Please close the outer end of a drone's boom tube. Capacitors and wires lie inside, so dust must stay out, and the end shouldn't snag or cut when the boom is handled.

Measure from the tube's end face, on its axis, x outward and z up.
- The tube is 28 mm outside and 26 mm inside, and ends at x = 0.
- Under it a U-shaped cradle, 32 mm wide and half-round below the axis, reaches up to z = 9.5 and ends flush at x = 0.
- Over it a metal tray starts at z = 9.5 and runs on to x = 4. Its underside is hollowed to 28.15 mm diameter round the tube's axis.
- A lamp 7 mm thick and 26 mm wide sits on the middle of the tray's end from z = 10 upward. Its front must stay visible.

There is no load beyond knocks in handling. It stays on for the boom's life. 300 a year.

The end has two different outlines, a 32 mm wide cradle below and a 28 mm hollow above, so I print one nylon piece that fits both.

A plug 25.5 mm in diameter goes 6 mm into the tube and leaves 0.25 mm all round for glue. It is hollowed to a 1.5 mm wall, which saves weight and leaves room for wires.

At the top, a 27.4 mm disc fills the space under the tray's overhang. It is 3.4 mm thick and stops 0.6 mm short of the tray's end, so it never stands proud behind the lamp.

Below, the body carries on the cradle's outline. Its top ends at z = 9, 0.5 mm under the tray. The front face slopes from about 9.4 mm out at the top, short of the lamp's front, to 3.3 mm at the bottom. With its lower edges rounded by 2 mm, it slides off whatever it touches from below.

The front meets the top at about 75°, and the body stands out 3 mm beyond the lamp on each side, so a sleeve or a cord would catch on a sharp edge there. I therefore round the top's front and side edges by 1 mm.

CAD program (CadQuery, mm):

```python
"""Tip cap."""

import cadquery as cq

BOOM_D = 28
BOOM_WALL = 1
POD_X = (-54, 36)
POD_BOTTOM = 9.5
CRADLE_X = (-36, 32)
CRADLE_R = 16

plug, top = BOOM_D - 2 * BOOM_WALL - 0.5, POD_BOTTOM - 0.5

trough = (
    cq.Workplane("YZ")
    .moveTo(-CRADLE_R, 0)
    .threePointArc((0, -CRADLE_R), (CRADLE_R, 0))
    .lineTo(CRADLE_R, top)
    .lineTo(-CRADLE_R, top)
    .close()
    .extrude(10)
)
slope = (
    cq.Workplane("XZ")
    .polyline([(3, -CRADLE_R - 1), (12, -CRADLE_R - 1), (12, top + 1), (10, top + 1)])
    .close()
    .extrude(CRADLE_R + 1, both=True)
)

piece = trough.cut(slope)
piece = piece.faces(">X").edges("not >Z").fillet(2)
piece = piece.faces(">Z").edges("not <X").fillet(1)  # the top lies bare beside the lamp
piece = (
    piece
    .union(cq.Workplane("YZ").circle((BOOM_D - 0.6) / 2).extrude(POD_X[1] - CRADLE_X[1] - 0.6))
    .union(cq.Workplane("YZ").circle(plug / 2).extrude(-6))
    .cut(cq.Workplane("YZ", origin=(1, 0, 0)).circle((plug - 3) / 2).extrude(-7))
)

result = piece
```
